This block closes the idler end of a belt-driven linear unit and holds two idlers on one fixed axle. Measured from the unit's mounting face and middle, the profile's end is 160 mm wide and 58 high, with M6 threads in the middle at heights 15 and 50, and 6 mm dowels 73.5 to each side at height 19.5. The 15.875 mm axle lies at height 32.5, 50 mm beyond the profile, and must shift 5 mm either way to tension the belts. The idlers sit 40 to each side; each is 55.6 mm long and 53.1 across its belt. Two screws from a cap on the outer end pull the axle outward, 74 to each side at axle height, against 3.4 kN from the belts at peak drive force. The idlers go in already threaded on the axle. 120 blocks are needed a year, for dry indoor use.

The idlers need two deep pockets that line up with the profile, so the block is milled from 6061-T6, 160 x 65 x 100 mm. Each window is 56 x 59 mm and runs right through. Its 6 mm corners let a 12 mm cutter work from both ends, 50 mm deep each time.

The windows leave 12 mm outer walls, which take the dowels, and a 24 mm web in the middle for the two through-screws.

A slot 16 mm high crosses the whole width and is open at the outer end, so axle and idlers slide in as a set. It is 64 mm deep, which lets the axle move 6 mm toward the profile from its middle place. The slot passes between the two screw holes with 6.2 mm of metal to each. The tension screws pull against the cap, and the cap presses on the block's end, so the slotted arms carry the 3.4 kN in compression.

CAD program (build123d, mm):

```python
"""Beam idler block. The belt tensioner: two screws through the cap draw the idlers' axle along the slot, and set twin belts alike."""

from build123d import *

X = Vector(1, 0, 0)
UP = (Align.CENTER, Align.CENTER, Align.MIN)
CLEAR = {3: 3.4, 4: 4.5, 5: 5.5, 6: 6.6, 8: 9}  # ISO 273 clearance holes
SHORT_DOWEL = (6, 16)
FIT = 0.02


def pair(half, middle=0):
    return (middle - half, middle + half)


def block(xs, ys, zs, mode=Mode.ADD):
    """A box between two values on each axis."""
    with Locations(tuple(sum(v) / 2 for v in (xs, ys, zs))):
        Box(*[abs(v[1] - v[0]) for v in (xs, ys, zs)], mode=mode)


def boss(points, way, d, length, mode=Mode.ADD):
    """Cylinders that start at the points and run that way."""
    with Locations(*[Plane(p, z_dir=way) for p in points]):
        Cylinder(d / 2, length, align=UP, mode=mode)


def holes(points, way, d, depth):
    """Holes that enter at the points and run that way. A hole at a thread's major diameter is tapped."""
    boss(points, way, d, depth, Mode.SUBTRACT)


WIDE, MAST_W, MAST_BACK = 160, 80, -24  # this unit's width; then the width and back of a narrower unit with one belt, not built here
TRACK = 40
AXLE_Z = 32.5
END_L = 100
END_H = 65
END_SCREWS = {WIDE: [(0, 15), (0, 50)], MAST_W: [(-22, -10), (22, -10)]}  # (y, z)
END_DOWEL_IN, END_DOWEL_Z, DOWEL_HOLE = 6.5, 19.5, 10  # dowels between profile and end block: from the side, height, depth of their holes
WINDOW_W, WINDOW_H, WINDOW_R = 56, 59, 6  # pulley room in an end block
AXLE_SLOT = (16, 64)


def tracks(width):
    return pair(TRACK) if width == WIDE else (0,)


def back(width):
    return 0 if width == WIDE else MAST_BACK


def end_dowels(width):
    return [(y, END_DOWEL_Z) for y in pair(width / 2 - END_DOWEL_IN)]


def end_block_body(width):
    """What both ends of a unit share. x = 0 is the axle's middle place, with the profile at -x; z = 0 is the unit's mounting face."""
    with BuildPart() as end:
        block(pair(END_L / 2), pair(width / 2), (back(width), END_H))
        with BuildSketch(Plane.YZ):
            with Locations(*[(y, AXLE_Z) for y in tracks(width)]):
                RectangleRounded(WINDOW_W, WINDOW_H, WINDOW_R)
        extrude(amount=END_L / 2, both=True, mode=Mode.SUBTRACT)
        holes([(END_L / 2, y, z) for y, z in END_SCREWS[width]], -X, CLEAR[6], END_L)
        holes([(-END_L / 2, y, z) for y, z in end_dowels(width)], X, SHORT_DOWEL[0] + FIT, DOWEL_HOLE)
    return end.part


width = WIDE

with BuildPart() as end:
    add(end_block_body(width))
    block((END_L / 2 - AXLE_SLOT[1], END_L / 2), pair(width / 2), pair(AXLE_SLOT[0] / 2, AXLE_Z), Mode.SUBTRACT)

result = end.part
```
